An air cylinder presses an oak stave onto a rest while its far edge is milled. This part is what touches the wood. Heights are from the rest's top, on the cylinder's axis.

- Rod end: M16 x 1.5, 32 mm long, below a 20 mm shoulder. The shoulder travels from 117 mm down to 17 mm.
- Staves are 20 to 40 mm thick. When open, at least 30 mm must stay free over the thickest.
- The axis is 15 mm in from the stave's held edge, or only 5 mm on narrow staves. The edge being milled can be as near as 45 mm, and 20 mm of that must stay clear.
- Force: 1,180 N. It may not dent or stain the oak, which can be damp.
- 30 a year.

Damp oak turns black where it touches bare steel, so the foot is aluminium, turned from 6061 bar and left uncoated.

Its height lies between two limits. The rod's thread is 32 mm long and needs a closed floor beneath it, while 117 - 40 - 30 leaves at most 47 mm. I take 44 mm: the tapping drill stops 6 mm above the face, and 33 mm stays open over a 40 mm stave.

The diameter is 38 mm. That keeps 26 mm free to the nearest milled edge. On narrow staves, part of the face hangs over the held edge and about 690 mm² still bears, so the pressure is 1,180/690 = 1.7 MPa, which oak takes across the grain without a dent. A 1 mm chamfer round the face keeps its rim from printing into the wood, and the top is tapered over 4 mm.

CAD program (CadQuery, mm):

```python
"""Clamp foot. z = 0 is the face that presses on the stave, not the rest's top; z points up toward the rod."""

import cadquery as cq

foot_d, foot_h = 38, 44
stud, pitch, stud_l = 16, 1.5, 32

result = (
    cq.Workplane("XY")
    .circle(foot_d / 2)
    .extrude(foot_h)
    .faces("<Z")
    .chamfer(1)
    .faces(">Z")
    .chamfer(4)
    .faces(">Z")
    .workplane(origin=(0, 0, foot_h))
    .cboreHole(stud - pitch, stud, stud_l + 2.5, depth=stud_l + 6)  # ISO 15552 rod end, M16 x 1.5
)
```
